Please design the joint between a scissor link's upper end and the linear carriage that lets it slide under a lifting plate.

Take the carriage's mounting face as datum. The carriage is a bought size 20 flanged type, with M6 threads at ±20 mm along the rail and ±26.5 mm across it. The link's pin must lie 30 mm from this face, across the rail and centred on the carriage. The pin is 20 mm thick and common to all the links' end joints, made to hold a 40 mm wide part and a 1 mm washer. The link's eye is 38 mm across and 15 mm thick, and the link swings between 25 and 51 degrees from the rail.

The worst load is 17 kN towards the face and square to it, if the drive runs onto the upper stop at its current limit. Along the rail, a fixed block comes within 56 mm of the pin's axis at the end of travel. The lift works in dry, dusty air. Make 2,000 a year.

The pin's height leaves little to choose. The eye needs 19 mm and 2 mm of clearance, so the slot's floor lies 9 mm from the carriage. A block milled from C45 gives that floor and true bores in one piece, and so plain a shape gains little from casting.

The fork is 40 mm wide to suit the pin. Its slot is 16 mm, which leaves 0.5 mm on each side of the link, and the ears are 12 mm each. At 17 kN the pin presses on them with 17,000 / (2 × 12 × 20) = 35 MPa. The ears end 18 mm beyond the pin, and the slot's mouth is chamfered by 1 mm so that the link enters easily.

An 8 mm flange, 56 x 64 mm, takes four M6 screws on the carriage's pattern. Their heads clear the fork by 1.5 mm. The 56 mm length reaches 28 mm from the pin, well short of the fixed block.

CAD program (CadQuery, mm):

```python
"""Slide clevis."""

import cadquery as cq

LINK_EYE = 38
PIN_D = 20
CLEVIS_PIN = 30
CLEVIS_L = 56
CLEVIS_W = 40
CLEVIS_SLOT = 16
CLEVIS_FLANGE = 8
EAR = 18
CARRIAGE_HOLES = (40, 53)

SLOT_DEPTH = EAR + LINK_EYE / 2 + 2


def fork(body, pin_z):
    top = pin_z + EAR
    mouth = [(CLEVIS_SLOT / 2, top - SLOT_DEPTH), (CLEVIS_SLOT / 2, top - 1), (CLEVIS_SLOT / 2 + 1, top)]
    slot = (
        cq.Workplane("YZ")
        .polyline(mouth + [(-y, z) for y, z in mouth[::-1]])
        .close()
        .extrude(CLEVIS_L / 2, both=True)
    )
    return (
        body.cut(slot)
        .copyWorkplane(cq.Workplane("XZ", origin=(0, -CLEVIS_W / 2, 0)))
        .pushPoints([(0, pin_z)])
        .cskHole(PIN_D, PIN_D + 1, 90)
    )


CARRIAGE_W = 64


def slider(width, pin_z):
    upright = cq.Workplane("XY").box(CLEVIS_L, width, pin_z + EAR, centered=(True, True, False))
    return (
        cq.Workplane("XY")
        .box(CLEVIS_L, CARRIAGE_W, CLEVIS_FLANGE, centered=(True, True, False))
        .faces(">Z")
        .workplane()
        .rarray(*CARRIAGE_HOLES, 2, 2)
        .hole(6.6)
        .union(upright)
    )


result = fork(slider(CLEVIS_W, CLEVIS_PIN), CLEVIS_PIN)
```
